A micro servo's output has to turn the next link of a toy robot's arm without carrying the arm's weight on its own small bearing. This coupling does both jobs, at four places in each robot: 240,000 a year.

Heights are along the output axis, in mm.
- Servo: gear cover's top at 12.8. The spline has 20 teeth, 4.8 across and 0.25 deep, from 13.1 to 16, with an M2 thread inside.
- Housing (ABS): a round bore of 12.85, ending at 14.5 in a flat face 28.6 across, on which the next link bears when it tips.
- Next link (ABS): its face is at 14.8, with a 14.1 square socket down to 18.3. An M2 × 8 screw enters through its floor.
- Torque up to 0.18 N·m at stall, and as much in bending.
- Turns through 180°, unlubricated, indoors.

It rubs in an ABS bore without grease and grips a fine spline, so I choose acetal: it slides well on ABS and its teeth are tough. At this number it is injection-moulded.

A round skirt of 12.6 mm runs in the housing with 0.125 mm play a side and takes the arm's side load off the servo. It starts at 13.1, clear of the gear cover by 0.3 mm. Above it, from 14.8 to 18.3, a 14 mm square fills the link's socket. Its end is chamfered by 0.5 mm for easy entry.

Only 1.4 mm of the skirt lies in the bore, too little to hold the link against bending. That tips the link across the 0.3 mm gap until it bears on the housing's flat face, about 10 mm off the axis: 180/10 = 18 N, which the M2 screw holds in tension. Until it touches, the servo's bearing takes the bending.

The spline's teeth are the most loaded feature. Stall gives 180/2.4 = 75 N at their radius, over 20 teeth of 0.25 × 2.5 mm: 6 MPa, which is low. A cone at the mouth leads the spline in.

A ring-shaped groove from below separates the spline's hub from the skirt and leaves 1.3 mm at the top. Without it the piece would be a thick lump that shrinks unevenly round the teeth. The M2 screw passes a 2.2 mm hole.

The model, in CadQuery:

```python
"""Horn. Along z, at the heights that it has along the servo's output."""

import math
import cadquery as cq

THIN_WALL = 1.3
RIB_DRAFT = 0.6
FIT = 0.1  # the lead-in cone's cutter starts this far below the skirt
LEAD_IN = 0.5  # chamfer on pegs and sockets
SERVO_TOP = 12.8
SPLINE_D = 4.8
SPLINE_TEETH = 20
SPLINE_TOP = 16
FLANGE_U = (12, 14.5)
HORN_HALF = 7
HORN_TOP = 18.3
HORN_SKIRT_D = 12.6


def turned(profile):
    """A solid of revolution from (radius, height) corners."""
    return cq.Workplane("XZ").polyline(profile).close().revolve(360, (0, 0, 0), (0, 1, 0))


def polar(radius, angle):
    return radius * math.cos(math.radians(angle)), radius * math.sin(math.radians(angle))


def square_peg(foot, end):
    """Keys into a link's socket; its end is chamfered."""
    lean, edge = math.tan(math.radians(RIB_DRAFT)) * (end - foot), end - LEAD_IN

    def square(half, z):
        return cq.Sketch().rect(2 * half, 2 * half).vertices().fillet(1).moved(cq.Location(cq.Vector(0, 0, z)))

    return (
        cq.Workplane("XY")
        .placeSketch(square(HORN_HALF, foot), square(HORN_HALF - lean, edge), square(HORN_HALF - lean - LEAD_IN, end))
        .loft(ruled=True)
    )


def serration(grow, z0, z1):
    """The micro servo's output spline."""
    star = [polar(SPLINE_D / 2 + grow - 0.25 * (k % 2), k * 180 / SPLINE_TEETH) for k in range(2 * SPLINE_TEETH)]
    return cq.Workplane("XY", origin=(0, 0, z0)).polyline(star).close().extrude(z1 - z0)


skirt, square = SERVO_TOP + 0.3, FLANGE_U[1] + 0.3
lead_r = (SPLINE_D + 0.7) / 2
lead_h = 0.7 + FIT

horn = (
    square_peg(square, HORN_TOP)
    .union(cq.Workplane("XY", origin=(0, 0, skirt)).circle(HORN_SKIRT_D / 2).extrude(square + 1 - skirt))
    .cut(turned([(3.65, skirt - 1), (5.2, skirt - 1), (5.05, HORN_TOP - THIN_WALL), (3.8, HORN_TOP - THIN_WALL)]))
    .cut(serration(0.03, skirt - 1, SPLINE_TOP))
    .cut(cq.Workplane("XY", origin=(0, 0, 10)).circle(2.2 / 2).extrude(10))
    # leads the spline in
    .cut(turned([(0, skirt - FIT), (lead_r, skirt - FIT), (lead_r - lead_h, skirt + 0.7), (0, skirt + 0.7)]))
)

result = horn
```
